This gear turns a toy tank's drive through a right angle, from a lengthwise shaft to an axle, and slows it 2.4 times. It runs free in grease at about 170 rpm on a fixed 2 mm pin, whose axis crosses the shaft's; from that crossing, along the pin, frame faces stand at −4.3 and +13.5 mm. The driving pinion (10 teeth, module 0.6, 20°, shift +0.3) lies on the shaft 5 to 10 mm from the pin, and the driven axle gear (26 teeth, shift −0.3, tip radius 8.3 mm) has its axis 10.8 mm from the pin and its teeth from +6.2 to +12.7 mm. It must turn that gear 2.6 times slower than itself and pass 0.1 N m; 200,000 a year.

Two gears in one moulding save a joint: 24 face teeth for the shaft's pinion and, on their back, a 10-tooth pinion for the axle gear. Acetal slides well on a steel pin and needs no bush.

The face teeth reach out to 8.3 mm radius, over the middle of the driving pinion, and stand on a disc about 1.5 mm thick. Their load is small, 100 / 7.5 ≈ 13 N. The rear pinion carries 100 / 3 = 33 N, so its teeth run 7.75 mm along the pin and overlap the axle gear's whole width. Its roots are 0.15 module deeper than standard, which leaves room for a long-toothed mate.

A hub 4.6 mm across reaches past the shaft's end to the far frame face. This makes the gear 17.5 mm long, 0.3 mm less than the room between the frame faces. Its float is only 0.2 mm, for then the face teeth bottom in the driving pinion, before the hub meets its frame face. Under load they push the gear away from the shaft, with 13 × tan 20° ≈ 5 N, so they touch bottom only when it idles. The bore is 2.1 mm where it bears and at least 2.3 mm near the nose, to lead the pin in.

The part in CadQuery (millimetres):

```python
"""Crown gear. Face teeth for the layshaft's pinion, and on their back the pinion that drives the axle; free on its pin."""

import math
import cadquery as cq

DRAFT = 0.6  # degrees, on walls, ribs and bosses
GEAR_PLAY = 0.1
MODULE, PRESSURE_ANGLE, BACKLASH, SHIFT = 0.6, 20, 0.1, 0.3
PINION_TEETH = 10
CROWN_TEETH = 24
LONG_TOOTH, ROOT_FLARE = 0.15, 0.08  # the last stage's teeth reach deeper, in modules; moulded teeth widen at the root
GEAR_HUB_D = 4.6
CROWN_GEAR_R = 8.3
CROWN_TOOTH = [(6.8, 0.4, 0.95), (7.4, 0.42, 1.57), (8.4, 0.22, 1.9)]  # radius, and the tooth's width at tip and root
CROWN_TIP, CROWN_ROOT = (MODULE * (PINION_TEETH / 2 + SHIFT + depth) for depth in (-1, 1.25))
CROWN_NOSE, CROWN_BEARING, CROWN_BACK, CROWN_END = -4.05, 1.5, 5.4, 13.45  # places along the pin, from the shaft's axis
PIN_D = 2
POINT = 0.3  # the rear pinion's teeth stop this far short of the gear's end


def post(x, y, d, root, tip, draft=DRAFT):
    """A round boss or core pin, d across at its tip and drafted toward its root."""
    height = abs(tip - root)
    root_r = d / 2 + math.tan(math.radians(draft)) * height
    cone = cq.Solid.makeCone(root_r, d / 2, height, cq.Vector(x, y, root), cq.Vector(0, 0, tip - root))
    return cq.Workplane(obj=cone)


def pin(x, y, d, z0, z1):
    """A straight hole or peg."""
    return cq.Workplane("XY", origin=(x, y, min(z0, z1))).circle(d / 2).extrude(abs(z1 - z0))


def mirrored(half):
    """A section's corners from those of its +y half."""
    return [*half, *[(-c[0], *c[1:]) for c in reversed(half)]]


def gear_outline(teeth, shift, flare=0.0, addendum=1.0, dedendum=1.25):
    """Involute teeth, the first of them on +x."""
    alpha = math.radians(PRESSURE_ANGLE)
    pitch = MODULE * teeth / 2
    base, root, tip = pitch * math.cos(alpha), pitch + MODULE * (shift - dedendum), pitch + MODULE * (shift + addendum)
    thick = MODULE * (math.pi / 2 + 2 * shift * math.tan(alpha)) - BACKLASH

    def polar(r, turn):
        return r * math.cos(turn), r * math.sin(turn)

    def flank(r, way, middle=0.0):
        lean = math.acos(min(base / r, 1))
        return polar(r, middle + way * (thick / 2 / pitch + math.tan(alpha) - alpha - math.tan(lean) + lean))

    mid = base + (tip - base) * 0.4
    step = 2 * math.pi / teeth
    outline = cq.Workplane("XY").moveTo(*flank(root, -1, -flare / root))
    for k in range(teeth):
        turn = k * step
        outline = (
            outline.lineTo(*flank(base, -1, turn))
            .threePointArc(flank(mid, -1, turn), flank(tip, -1, turn))
            .threePointArc(polar(tip, turn), flank(tip, 1, turn))
            .threePointArc(flank(mid, 1, turn), flank(base, 1, turn))
            .lineTo(*flank(root, 1, turn + flare / root))
            .threePointArc(polar(root, turn + step / 2), flank(root, -1, turn + step - flare / root))
        )
    return outline.close()


sections = [
    cq.Wire.makePolygon(
        [cq.Vector(radius, y, z) for y, z in mirrored([(tip / 2, CROWN_TIP), (root / 2, CROWN_ROOT)])],
        close=True,
    )
    for radius, tip, root in CROWN_TOOTH
]
tooth = cq.Workplane(obj=cq.Solid.makeLoft(sections, True)).intersect(pin(0, 0, 2 * CROWN_GEAR_R, 0, CROWN_BACK))

gear = pin(0, 0, 2 * CROWN_GEAR_R, CROWN_ROOT, CROWN_BACK)
for k in range(CROWN_TEETH):
    gear = gear.union(tooth.rotate((0, 0, 0), (0, 0, 1), (k + 0.5) * 360 / CROWN_TEETH))

pinion = (
    gear_outline(PINION_TEETH, SHIFT, ROOT_FLARE, dedendum=1.25 + LONG_TOOTH)
    .extrude(CROWN_END - POINT - CROWN_BACK)
    .translate((0, 0, CROWN_BACK))
)
result = (
    gear.union(pinion)
    .union(pin(0, 0, GEAR_HUB_D - 0.2, CROWN_BACK, CROWN_END))
    .union(post(0, 0, GEAR_HUB_D, CROWN_ROOT, CROWN_NOSE))
    .cut(pin(0, 0, PIN_D + GEAR_PLAY, CROWN_NOSE, CROWN_END))
    .cut(post(0, 0, PIN_D + 3 * GEAR_PLAY, CROWN_NOSE, CROWN_BEARING))  # leads the pin in
)
```
